This part joins a portable magnetic drill's base to its feed, houses the electrics and is what the user carries it by. Datum: middle of the magnet's front edge at its sole; x back, y across, z up.
- Magnet: top at z 42, 168 × 84 mm; M6 threads at x 86, y ±26 and x 136, y ±14; wires at x 75, 84, 93.
- Two rails, z 42 to 295, backs at x 59.5, outer edges 69 mm apart; M4 screws at y ±30, z 59.5, 168.5 and 270.5, the last from behind. The drill's slide, 78 mm wide with its back at x 42.5, climbs 155 mm on them, held by a dovetail that reaches back between them to x 53.5; four M5 screws from the −y side, at x 53.5, z 67, 132, 197 and 262, press the rail there against the dovetail.
- Between them a rack 14 mm wide reaches x 62.6.
- Feed shaft across at x 71.5, z 219.5, with a 23.4 mm pinion in its middle, in flanged bushes 28 mm (−y) and 18 mm outside, flanges seated at y ∓42.
- A 6 mm stop screw at y 14 is halted at z 280.
- Switch panel 88 × 128 mm on the −y side, its middle at x 113.5, z 120.5, with M3 screws at x 78.5 and 148.5, z 65.5 and 175.5; circuit board 76 × 60 mm inside, on a panel that shuts the +y side with M3 screws at x 69 and 159, z 73 and 163.
- The electrics are 230 V. The mains cord's earth core, and those to the two panels and the drive, join the frame under one M4 screw with a toothed washer, from the +y side, on a seat at x 114, y 10, z 182.
- Loads: 2 kN upward at x −38; 400 N at the grip.
- 3,000 a year; dies are affordable.

Column, electrics box and handle are one aluminium die casting, which 3,000 a year justifies. The die parts on the centre plane and the sides have 0.8° of draft; a slide in the die forms the rails' channel from the front. The box opens to the +y side through a mouth of 95.5 × 140.5 mm, and its −y wall is 4 mm thick at the switch panel.

The magnet's screws go in from inside the box, on a foot 5.5 mm thick. With 2 kN at x −38 the frame tips about its foot's rear edge at x 156.5, and the two front screws carry about 2.5 kN each, which M6 holds.

Rail seats and bush bores carry 0.6 mm to machine off, the foot 1 mm. A cast lug meets the stop screw. The handle is 22 mm wide and cored from one side, leaving a 4.5 mm skin on the other. Powder coat protects it from cutting fluid; it insulates, so the earth screw's seat must be masked.

The model, in FreeCAD:

```python
"""Frame."""

import FreeCAD as App
import Part
from FreeCAD import Vector
from math import cos, radians, sin, tan

X, Y, Z = Vector(1, 0, 0), Vector(0, 1, 0), Vector(0, 0, 1)
XZ = App.Rotation(X, 90)  # faces -y
YZ = App.Rotation(Vector(1, 1, 1), 120)  # faces +x
PITCH = {3: 0.5, 4: 0.7, 5: 0.8, 6: 1, 10: 1.5}


class Holes:
    def __init__(self, mouths, along, d, depth, kind="drill"):  # drill, tap or flat
        self.mouths, self.along, self.d, self.depth, self.kind = mouths, along, d, depth, kind


def four(x, y):
    return [(x, y), (-x, y), (-x, -y), (x, -y)]


MAGNET_H = 42
MAGNET_BOLTS = [(86, 26), (86, -26), (136, 14), (136, -14)]
LEAD_X = (75, 93)
SENSOR_X = 84
FRAME_FRONT, FRAME_REAR, FRAME_HALF, FRAME_TOP, BOX_TOP, COLUMN_REAR = 43, 166, 40.5, 295, 192.5, 73
CAPSTAN_X, CAPSTAN_Z, BOSS_Y = 71.5, 219.5, 42
NEAR_BORE, FAR_BORE = 28, 18  # ISO 3547
RAIL_SEAT, SEAT_W, CHANNEL_HALF, RELIEF_HALF, POCKET_HALF = 59.5, 14, 34.5, 21, 33.3
HANDLE_HALF, HANDLE_TIP = 11, 172
STOCK = 0.6  # on cast faces that are machined
PANEL_X = 113.5
PANEL_Z = 120.5
PANEL_W = 88
PANEL_H = 128
PANEL_R = 14
PANEL_SEAT = 38.5
PANEL_SCREWS = four(35, 55)
ROOM_FLOOR, BOLT_SEAT_Z, BOLT_SEAT_Y, BOLT_SEAT_D, BOLT_SEAT_RUN = -34.5, 47.5, -32.5, 16, 10
ROOM_FRONT, ROOM_REAR, ROOM_BOTTOM, ROOM_TOP, RELIEF_X = 66.5, 162, 48, 188.5, 64
REAR_X = 114
REAR_Z = 118
REAR_SCREWS = four(45, 45)
EARTH = (114, 10, 182)
RAIL_L, RIB_Z = FRAME_TOP - MAGNET_H, 270.5
RAIL_MID = MAGNET_H + RAIL_L / 2
RAIL_SCREW_Y, RAIL_SCREW_Z, UPPER_SCREW_X = 30, (59.5, 168.5), 72
RAIL_SCREWS = [(s * RAIL_SCREW_Y, z) for s in (-1, 1) for z in RAIL_SCREW_Z]  # from the front: the raised slide uncovers them
UPPER_SCREWS = [(s * RAIL_SCREW_Y, RIB_Z) for s in (-1, 1)]  # from behind, through the rib
GIB_X, GIB_Z = 53.5, range(67, 263, 65)
STROKE, STOP_Y, STOP_Z = 155, 14, 125
FOOT_HOLES = [Holes([(x, y, MAGNET_H) for x, y in MAGNET_BOLTS], Z, 6.6, 8.5), Holes([(x, 0, MAGNET_H) for x in (*LEAD_X, SENSOR_X)], Z, 6.6, 8.5)]
CHANNEL_HOLES = [Holes([(RAIL_SEAT, *p) for p in RAIL_SCREWS], X, 4, 10, "tap"), Holes([(RAIL_SEAT, *p) for p in UPPER_SCREWS], X, 5, 18)]
RIB_HOLES = Holes([(UPPER_SCREW_X + 5, *p) for p in UPPER_SCREWS], -X, 8, 5, "flat")
NEAR_HOLES = [Holes([(GIB_X, -FRAME_HALF, z) for z in GIB_Z], Y, 5, 9.5, "tap"),
              Holes([(PANEL_X + x, -PANEL_SEAT, PANEL_Z + z) for x, z in PANEL_SCREWS], Y, 3, 7.5, "tap")]
FAR_HOLES = [Holes([(REAR_X + x, FRAME_HALF, REAR_Z + z) for x, z in REAR_SCREWS], -Y, 3, 8, "tap"), Holes([EARTH], -Y, 4, 8.5, "tap")]


def outline(*corners):
    """A polygon through (x, y), or (x, y, radius) where the corner is round."""
    points = [Vector(c[0], c[1], 0) for c in corners]
    bends = []
    for i, corner in enumerate(corners):
        p = points[i]
        if len(corner) == 2:
            bends.append([p])
            continue
        r = corner[2]
        u = (points[i - 1] - p).normalize()
        v = (points[(i + 1) % len(points)] - p).normalize()
        half = u.getAngle(v) / 2
        middle = p + (u + v).normalize() * (r / sin(half) - r)
        bends.append([p + u * (r / tan(half)), middle, p + v * (r / tan(half))])
    edges = []
    for last, bend in zip(bends[-1:] + bends[:-1], bends):
        edges.append(Part.LineSegment(last[-1], bend[0]).toShape())
        if len(bend) == 3:
            edges.append(Part.Arc(*bend).toShape())
    return Part.Wire(edges)


def rounded(w, h, r):
    return outline(*[(x, y, r) for x, y in four(w / 2, h / 2)])


def slot(length, d, x=0, y=0):
    """A slot along x, of this length over its round ends."""
    a, r = (length - d) / 2, d / 2
    p1, p2, p3, p4 = Vector(x - a, y - r, 0), Vector(x + a, y - r, 0), Vector(x + a, y + r, 0), Vector(x - a, y + r, 0)
    return Part.Wire([
        Part.LineSegment(p1, p2).toShape(),
        Part.Arc(p2, Vector(x + a + r, y, 0), p3).toShape(),
        Part.LineSegment(p3, p4).toShape(),
        Part.Arc(p4, Vector(x - a - r, y, 0), p1).toShape(),
    ])


def placed(shape, origin, turn):
    shape = shape.copy()
    shape.Placement = App.Placement(Vector(*origin), turn)
    return shape


def drafted(foot, height, draft, origin=(0, 0, 0), turn=XZ):
    """A wire, extruded (on XZ, toward -y), that narrows by the draft and keeps its sharp corners."""
    tip = foot.makeOffset2D(-abs(height) * tan(radians(draft)), 2).Wires[0]
    tip = tip.translated(Vector(0, 0, height))
    return placed(Part.makeLoft([foot, tip], True), origin, turn)


def drilled(hole):
    """Diameter and depth of the drill that goes first."""
    if hole.kind == "tap":
        return round(hole.d - PITCH[hole.d], 1), hole.depth + 1.6 * PITCH[hole.d]
    return hole.d, hole.depth


def drill(body, *holes):
    for hole in holes:
        (d, depth), r = drilled(hole), hole.d / 2
        wall = [(r, -1), (r, hole.depth)] + [(d / 2, hole.depth), (d / 2, depth)] * (d < hole.d)
        tip = depth + d / 2 * tan(radians(20)) * (hole.kind != "flat")
        section = Part.makePolygon([Vector(x, 0, z) for x, z in [(0, -1), *wall, (0, tip), (0, -1)]])
        tool = Part.Face(section).revolve(Vector(0, 0, 0), Z, 360)
        body = body.cut([placed(tool, mouth, App.Rotation(Z, hole.along)) for mouth in hole.mouths])
    return body


def frame_channel():
    """What the die's slide forms: the rails' channel, the rack's relief and the pinion's pocket."""
    floor = RAIL_SEAT - STOCK
    channel = drafted(
        outline(*four(CHANNEL_HALF - STOCK / 2, (RAIL_L + 10) / 2)),
        floor - FRAME_FRONT + 2, 2.4, (FRAME_FRONT - 2, 0, RAIL_MID), YZ)
    for half, z0, z1, x in [(RELIEF_HALF, 47, 200, RELIEF_X), (POCKET_HALF, 46, 54, RELIEF_X), (POCKET_HALF, 66, 162, RELIEF_X), (POCKET_HALF - 0.1, 175, 200, RELIEF_X),
                            (POCKET_HALF, 191.8, 237, 89.5), (POCKET_HALF - 0.1, 230, 291, 70), (8.5, 280, FRAME_TOP + 4, RELIEF_X)]:
        pocket = drafted(
            rounded(2 * half, z1 - z0, 1.5), x - floor, 3 if x < 70 else 1.8, (floor, 0, (z0 + z1) / 2), YZ)
        if x > 70:  # follows the round of the capstan's boss
            limit = outline((floor, z0 - 1), (x + 1, z0 - 1), (x + 1, z1 + 1, 19), (floor, z1 + 1))
            pocket = pocket.common(
                placed(Part.Face(limit).extrude(Vector(0, 0, 2 * (half + 1))), (0, half + 1, 0), XZ))
        channel = channel.fuse(pocket)
    # the lug that the stop screw meets
    channel = channel.cut(
        drafted(outline(*four(5, 5)), -15.8, 2.5, (70, STOP_Y + 0.5, STOP_Z + STROKE + 7.45), YZ))
    # pads for the upper rail screws
    return channel.cut([drafted(slot(20, 10), floor - 71, 3, (71, y * 1.15, z), YZ) for y, z in UPPER_SCREWS])


def frame_casting():
    foot = MAGNET_H - 1
    profile = outline(
        (FRAME_FRONT, foot), (156.5, foot), (156.5, 45.5), (FRAME_REAR + 0.5, 50.5, 13), (FRAME_REAR + 0.5, BOX_TOP + 0.5, 14),
        (94.5, BOX_TOP + 0.5, 7), (94.5, 235.5, 22), (COLUMN_REAR + 0.5, 243.5, 7), (COLUMN_REAR + 0.5, FRAME_TOP + 0.3, 5), (FRAME_FRONT, FRAME_TOP + 0.3))
    frame = drafted(profile, FRAME_HALF, 0.8)
    centres = [(e, e.CenterOfMass) for e in frame.Edges]
    frame = frame.makeFillet(1.5, [e for e, c in centres if c.y < 0.01 - FRAME_HALF and c.x > 45 and c.z > 47])
    # the rib across the column's back
    frame = frame.fuse(drafted(rounded(9.5, 16, 2), FRAME_HALF, 0.8, (COLUMN_REAR - 1, 0, RIB_Z)))
    grip = outline(
        (62, 228), (87.5, 228), (87.5, 276.5, 9), (HANDLE_TIP, 240, 3.5), (HANDLE_TIP, 266, 3.5), (95.5, FRAME_TOP + 0.2, 6), (62, FRAME_TOP + 0.2))
    handle = drafted(grip, HANDLE_HALF, 1.6)
    centres = [(e, e.CenterOfMass) for e in handle.Edges]
    handle = handle.makeFillet(2.8, [e for e, c in centres if c.y < 0.01 - HANDLE_HALF and c.x > 65 and c.z > 230])
    frame = frame.fuse(handle)
    # the capstan's boss, with an ear on either side
    boss_h = BOSS_Y - FRAME_HALF + 2
    boss = Part.makeCone(
        21, 21 - boss_h * tan(radians(5)), boss_h, Vector(CAPSTAN_X, 2 - FRAME_HALF, CAPSTAN_Z), -Y)
    for angle in (112, 292):
        x, z = CAPSTAN_X + 21 * cos(radians(angle)), CAPSTAN_Z + 21 * sin(radians(angle))
        boss = boss.fuse(
            drafted(slot(4 + 13, 13), boss_h, 5, (x, 2 - FRAME_HALF, z), XZ.multiply(App.Rotation(Z, angle))))
    frame = frame.fuse(boss)
    # the bevel beside the slide
    bevel = [(FRAME_FRONT - 1, 1.7 - FRAME_HALF), (FRAME_FRONT - 1, -FRAME_HALF), (FRAME_FRONT + 6, -FRAME_HALF)]
    frame = frame.cut(Part.Face(outline(*bevel)).extrude(Vector(0, 0, FRAME_TOP + 1)))
    frame = frame.fuse(frame.mirror(Vector(0, 0, 0), Y))
    # the foot stands back
    step = [(-FRAME_HALF, 0), (1.7 - FRAME_HALF, 0), (1.7 - FRAME_HALF, 50.5), (-FRAME_HALF, 52.5)]
    frame = frame.cut(placed(Part.Face(outline(*step)).extrude(Vector(0, 0, FRAME_REAR + 1)), (0, 0, 0), YZ))
    # the room for the electrics
    room = Part.Face(outline(
        (ROOM_FRONT, ROOM_BOTTOM, 2), (ROOM_REAR, ROOM_BOTTOM, 15), (ROOM_REAR, ROOM_TOP, 10), (ROOM_FRONT, ROOM_TOP, 2)))
    room = room.cut([Part.Face(slot(12.5, 6.4, REAR_X + x * 1.05, REAR_Z + z)) for x, z in REAR_SCREWS])
    frame = frame.cut(drafted(room.Faces[0].OuterWire, FRAME_HALF - ROOM_FLOOR, 1.15, (0, FRAME_HALF, 0)))
    frame = frame.fuse(
        drafted(slot(15, 9.4), ROOM_FLOOR - EARTH[1], 1.5, (EARTH[0], ROOM_FLOOR, EARTH[2] + 2),
                XZ.multiply(App.Rotation(Z, 90))))
    frame = frame.cut(
        drafted(rounded(PANEL_W + 3, PANEL_H + 3, PANEL_R + 1.5), PANEL_SEAT - FRAME_HALF, 20,
                (PANEL_X, -FRAME_HALF, PANEL_Z)))
    frame = frame.cut(drafted(rounded(74, 96, 6), PANEL_SEAT + ROOM_FLOOR, 5, (PANEL_X, ROOM_FLOOR, PANEL_Z)))
    # the handle is cored from the +y side
    core = outline(
        (77.5, 243.5, 2), (83.5, 243.5, 2), (83.5, 282.5, 12), (167.5, 246.5, 2), (167.5, 263, 2), (95, 290.8, 4), (77.5, 290.8, 2))
    frame = frame.cut(drafted(core, 2 * HANDLE_HALF - 4.5, 2.5, (0, HANDLE_HALF, 0)))
    return frame.cut(frame_channel())


frame = frame_casting().cut(Part.makeBox(400, 200, MAGNET_H, Vector(-200, -100, 0)))
# the rails' seats
frame = frame.cut([
    Part.makeBox(30, SEAT_W, FRAME_TOP + 1, Vector(RAIL_SEAT - 30, s * (CHANNEL_HALF - SEAT_W / 2) - SEAT_W / 2, 0))
    for s in (1, -1)])
# the capstan's bores: the die cores them, less STOCK, but frame_casting() leaves them solid
frame = frame.cut(Part.makeCylinder(NEAR_BORE / 2, BOSS_Y - 28, Vector(CAPSTAN_X, -BOSS_Y, CAPSTAN_Z), Y))
frame = frame.cut(Part.makeCylinder(FAR_BORE / 2, BOSS_Y - 28, Vector(CAPSTAN_X, BOSS_Y, CAPSTAN_Z), -Y))
# level seats under the magnet's bolts
bolt_seat = Part.Face(slot(BOLT_SEAT_RUN + BOLT_SEAT_D, BOLT_SEAT_D)).extrude(Vector(0, 0, FRAME_HALF - BOLT_SEAT_Y))
frame = frame.cut([
    placed(bolt_seat, (x, FRAME_HALF, BOLT_SEAT_Z + BOLT_SEAT_D / 2), XZ) for x, _ in MAGNET_BOLTS[::2]])
frame = drill(frame, *FOOT_HOLES, *CHANNEL_HOLES, RIB_HOLES, *NEAR_HOLES, *FAR_HOLES)

result = frame.removeSplitter()
Part.show(result)
```
